A robot's camera head turns ±170° about a fixed upright axle on top of its neck. Heights are in mm above the neck's top face.

- Neck: 8 thick, central hole 24, four 4.5 holes on a radius of 18, screwed from below.
- Two 6804 bearings (20 bore, inner ring 23.8 outside) at 10 to 17 and 32 to 39.
- The head's gear case turns round the axle: its underside is at 5, with a hole of 28 that the axle passes.
- A gear wheel that must not turn, 20 bore, at 17 to 31.9, with an M4 set screw at 28.
- A stop collar, 20 bore, at 39 to 48, with an M3 set screw at 45, a quarter turn from the other. A magnet ring sits on it up to 52.
- Three leads, 4, 4 and 1.8 across, rise through the middle and must not chafe.
- Loads: 103 N sideways 134 above the neck; 2.1 N m about the axis.
- Disinfectant mist nearby. 120 a year.

Every fit is round and on one axis, so the axle is turned. Stainless 303 machines freely and stands the mist.

A spigot of 23.94 mm centres it in the neck. A flange, 46 mm across and 4.5 mm thick, takes four M4 threads. A shoulder of 23.5 mm ends at 10 mm and carries the lower bearing's inner ring. Above it one plain journal, 19.98 mm, runs to 52 mm, so bearings, wheel and collar all slide on from the top.

The bore is 14 mm, with 1 mm chamfers at both ends, so the leads can twist without rubbing on an edge. That leaves a 3 mm wall. At the journal's root the push gives 103 × 124 = 12,800 N mm; divided by 594 mm³, that is 22 MPa, far below yield.

Two small flats, 0.5 mm deep and a quarter turn apart, seat the set screws. They fix the angle of wheel and collar, and burrs stay below the journal's surface, so the parts still slide off.

CAD program (CadQuery, mm):

```python
"""Pan axle. It stands still on the neck, and the head's cables rise through it. z = 0 lies 21 mm above the neck's top face."""

import cadquery as cq

NECK_TOP = 1106
AXLE_BORE, AXLE_SCREWS = 14, [(18, 0), (0, 18), (-18, 0), (0, -18)]
PAN_Z = 1127
MAIN_BEARING = (20, 32, 7, 23.8)
SLIP = 0.02
SEAT_LOW = -4
HUB_SCREW_Z = 7
FINGER_Z = 24
COLLAR_TOP = 27
SHAFT_R = MAIN_BEARING[0] / 2
WHEEL_FLAT = 9.5
FLAT_W = 6.35
BOSS_R = 11.75
AXLE_FLANGE = NECK_TOP - PAN_Z
FLANGE_T = 4.5

SHAFT_FLATS = [
    cq.Plane((0, SHAFT_R, HUB_SCREW_Z), (0, 0, 1), (0, 1, 0)),
    cq.Plane((SHAFT_R, 0, FINGER_Z), (0, 0, 1), (1, 0, 0)),
]


def shaft_flats(body):
    """For the set screws of the wheel and of the collar."""
    for plane in SHAFT_FLATS:
        body = body.cut(cq.Workplane(plane).rect(FLAT_W, 2 * SHAFT_R).extrude(WHEEL_FLAT - SHAFT_R))
    return body


r, z, seat, high = SHAFT_R - SLIP / 2, AXLE_FLANGE, SEAT_LOW - MAIN_BEARING[2], COLLAR_TOP + 4
bore_r = AXLE_BORE / 2
axle = (
    cq.Workplane("XZ")
    .polyline([
        (bore_r, z - 3), (bore_r + 1, z - 4),
        (11.97 - 0.5, z - 4), (11.97, z - 3.5),
        (11.97, z), (23, z),
        (23, z + FLANGE_T - 0.5), (23 - 0.5, z + FLANGE_T),
        (BOSS_R, z + FLANGE_T), (BOSS_R, seat), (r, seat),
        (r, high - 0.5), (r - 0.5, high),
        (bore_r + 1, high), (bore_r, high - 1),
    ])
    .close()
    .revolve(360, (0, 0), (0, 1))
)
screw_holes = (
    cq.Workplane("XY", origin=(0, 0, z + FLANGE_T))
    .pushPoints(AXLE_SCREWS)
    .circle(4 / 2)
    .extrude(-FLANGE_T)
)
axle = shaft_flats(axle.cut(screw_holes))

result = axle
```
